Turned by a knob, this piece drives the slide of a pipe cutter while staying in place itself. Datum: the front face of a thrust washer, 8 x 14 x 1 mm; "ahead" is toward the tube.

- Part-nut, Tr 8 x 1.5 left-hand, 12 mm long. Its teeth work from 11.5 to 63.5 mm ahead.
- An 8 mm bronze bush behind the nut supports the crests sideways.
- The slide must be stopped 2 mm ahead of the datum, on a face it can meet squarely.
- Nothing may reach more than 66 mm ahead or 18.5 mm behind.
- End block: 8.00 mm bore, from 1 to 9 mm behind. The piece must not slip forward out of it.
- Knob hub: 7.0 mm bore from 10.9 to 18.1 mm behind, countersunk at the rear to 8.6 mm. No play, and no working loose.
- Thrust toward the knob 1,000 N, at worst 2,300 N; torque 3 N m.
- Made 50,000 times a year.

Hard threads and a rear end that can be riveted call for case-hardening steel. I turn the screw from 16MnCr5 bar and harden the thread only.

The crests are ground to 7.9 mm, since they run in the bush. A collar 13 mm across and 2 mm thick passes the thrust to the washer, and its front face stops the slide. Ahead of it a 3 mm relief lets the threading tool run out. That 6 mm neck is the weakest section: 2,300 N over 28 mm² is 81 MPa. The knob's 3 N m, if all of it gets that far, adds 71 MPa of shear. Together that is √(81² + 3 × 71²) = 147 MPa, about half the 300 MPa or so at which even the unhardened steel yields.

The journal is 7.95 mm, with a groove behind the block for a standard 8 mm circlip, which only has to keep the screw from slipping forward.

The knob sits on a straight knurl, 7.05 mm in a 7.0 mm bore, so it has no play. The seat is only 7.2 mm long, about one diameter. I therefore drill the end hollow, 4 mm, and spin it out to 8.6 mm into the countersink, which shuts the hub in against the shoulder. Phosphating holds the grease.

The part in FreeCAD (millimetres):

```python
"""Feed screw. z runs along its axis toward the knob; the datum, the thrust washer's front face, is at z = 104.3."""

import math
import FreeCAD as App
import Part
from FreeCAD import Vector

OPEN = 25.8
EYE_X = 68.5
EYE_L = 8
SCREW_D, CREST_D, PITCH, ROOT_D, ROOT_W, FLANK = 8, 7.9, 1.5, 6.2, 0.55, 15
SCREW_TIP, RELIEF_D, RELIEF_L, CENTRE_DEEP = 39, 6, 3, 2
COLLAR_X, COLLAR_D, COLLAR_L = EYE_X + EYE_L + OPEN, 13, 2
THRUST_T = 1
BLOCK_X = COLLAR_X + COLLAR_L + THRUST_T
BLOCK_L = 8
BLOCK_END = BLOCK_X + BLOCK_L
JOURNAL_D, CLIP_X, CLIP_GROOVE_D, CLIP_GROOVE_W = 7.95, BLOCK_END + 0.1, 7.6, 0.9  # DIN 471
KNURL_X, KNURL_D, SCREW_END, SCREW_EDGE = CLIP_X + CLIP_GROOVE_W + 0.9, 7.05, 122.4, 0.4  # straight knurl, pressed into the knob up to its shoulder
RIVET_D, RIVET_BORE, RIVET_DEEP, RIVET_SPREAD = 8.6, 4, 1.5, 1.1  # the soft, hollow end is then spun over into the hub's countersink


def tan(degrees):
    return math.tan(math.radians(degrees))


def polygon_face(points):
    corners = [Vector(x, 0, z) for x, z in points]
    return Part.Face(Part.makePolygon(corners + corners[:1]))


def thread_grooves(root_d, root_w, start, turns):
    """Turns of a left-hand trapezoidal groove about z, from that height."""
    rise = SCREW_D / 2 + 0.2 - root_d / 2
    corners = [(root_d / 2 + r, side * (root_w / 2 + r * tan(FLANK))) for r, side in ((0, -1), (rise, -1), (rise, 1), (0, 1))]
    helices = [Part.makeHelix(PITCH, PITCH, x, 0, True).translated(Vector(0, 0, z)).Edges[0] for x, z in corners]
    sides = [Part.makeRuledSurface(a, b) for a, b in zip(helices, helices[1:] + helices[:1])]
    ends = [polygon_face([(x, z + height) for x, z in corners]) for height in (0, PITCH)]
    turn = Part.makeSolid(Part.Shell(sides + ends))
    return [turn.translated(Vector(0, 0, start + k * PITCH)) for k in range(turns)]


riveted = True

relief, edge = COLLAR_X - RELIEF_L, (CREST_D - RELIEF_D) / 2
r, bore, floor = KNURL_D / 2, RIVET_BORE / 2, SCREW_END - RIVET_DEEP
if riveted:
    rim = [(r, SCREW_END - RIVET_D / 2 + r), (RIVET_D / 2, SCREW_END), (bore + RIVET_SPREAD, SCREW_END), (bore, SCREW_END - RIVET_SPREAD)]
else:
    rim = [(r, SCREW_END - SCREW_EDGE), (r - SCREW_EDGE, SCREW_END), (bore, SCREW_END)]
profile = polygon_face([
    (0, SCREW_TIP + CENTRE_DEEP), (CENTRE_DEEP * tan(30), SCREW_TIP),
    (RELIEF_D / 2, SCREW_TIP), (CREST_D / 2, SCREW_TIP + edge), (CREST_D / 2, relief - edge), (RELIEF_D / 2, relief), (RELIEF_D / 2, COLLAR_X),
    (COLLAR_D / 2, COLLAR_X), (COLLAR_D / 2, COLLAR_X + COLLAR_L), (JOURNAL_D / 2, COLLAR_X + COLLAR_L),
    (JOURNAL_D / 2, CLIP_X), (CLIP_GROOVE_D / 2, CLIP_X), (CLIP_GROOVE_D / 2, CLIP_X + CLIP_GROOVE_W), (JOURNAL_D / 2, CLIP_X + CLIP_GROOVE_W),
    (JOURNAL_D / 2, KNURL_X), (r, KNURL_X),
    *rim, (bore, floor), (0, floor - bore * tan(20)),
])
screw = profile.revolve(Vector(0, 0, 0), Vector(0, 0, 1), 360)
screw = screw.cut(thread_grooves(ROOT_D, ROOT_W, SCREW_TIP - PITCH, math.ceil((relief - SCREW_TIP) / PITCH) + 1))

result = screw
Part.show(result)
```
